- Foot for a hand-cranked kitchen machine that is clamped to a table. It stops sliding and spares the table top.
- Sits under a steel plate 3 mm thick and 24 mm wide, at a 6 mm hole.
- Above the plate there is 2.0 mm of free height.
- A tray's rim hangs 1.2 mm below the plate's underside and must never touch the table.
- Load: the clamp pulls with 1,000 N, shared by two feet, so 500 N each.
- Flour, damp, some oil and grease.
- Fitted by hand, without glue or tools.
- 400,000 a year (four a machine).

The foot has to grip, carry 500 N and stay in a plain hole. Nitrile rubber stands oil and grease, and compression moulding makes the pad and its fixing in one piece.

The pad is 20 × 20 mm and 3.2 mm high. That holds the tray's rim 2.0 mm off the table, so even if the pad squeezes by a quarter, 1.2 mm is left. Three grooves each way, 1 mm wide and 0.6 mm deep, break up the tread. About 275 mm² still touches, so the pressure is 500 / 275 = 1.8 MPa.

A 6 mm stud fills the hole. Its head is 7.4 mm across, an undercut of 0.7 mm a side, which pushes through the plate and strips out of the mould. The head tapers to 5 mm as a lead-in and stands 1.7 mm above the plate, inside the 2.0 mm allowed.

CAD program (CadQuery, mm):

```python
"""Foot."""

import cadquery as cq

FOOT_W = 20
FOOT_H = 3.2
STUD_D, STUD_HEAD, STUD_H, TREAD = 6, 7.4, 1.7, 5
FOOT_T = 3
LOW = (True, True, False)


def turned(*points):
    """A solid of revolution about Z from (radius, z) corners."""
    return cq.Workplane("XZ").polyline(points).close().revolve(360, (0, 0, 0), (0, 1, 0))


neck = FOOT_H + FOOT_T
stud = turned(
    (0, FOOT_H),
    (STUD_D / 2, FOOT_H),
    (STUD_D / 2, neck),
    (STUD_HEAD / 2, neck),
    (STUD_HEAD / 2, neck + 0.5),
    (STUD_D / 2 - 0.5, neck + STUD_H),
    (0, neck + STUD_H),
)
grooves_y = cq.Workplane("XY").rarray(TREAD, TREAD, 3, 1).box(1, FOOT_W, 0.6, centered=LOW)
grooves_x = cq.Workplane("XY").rarray(TREAD, TREAD, 1, 3).box(FOOT_W, 1, 0.6, centered=LOW)

foot = (
    cq.Workplane("XY")
    .box(FOOT_W, FOOT_W, FOOT_H, centered=LOW)
    .edges("|Z")
    .fillet(4)
    .cut(grooves_y)
    .cut(grooves_x)
    .union(stud)
)

result = foot
```
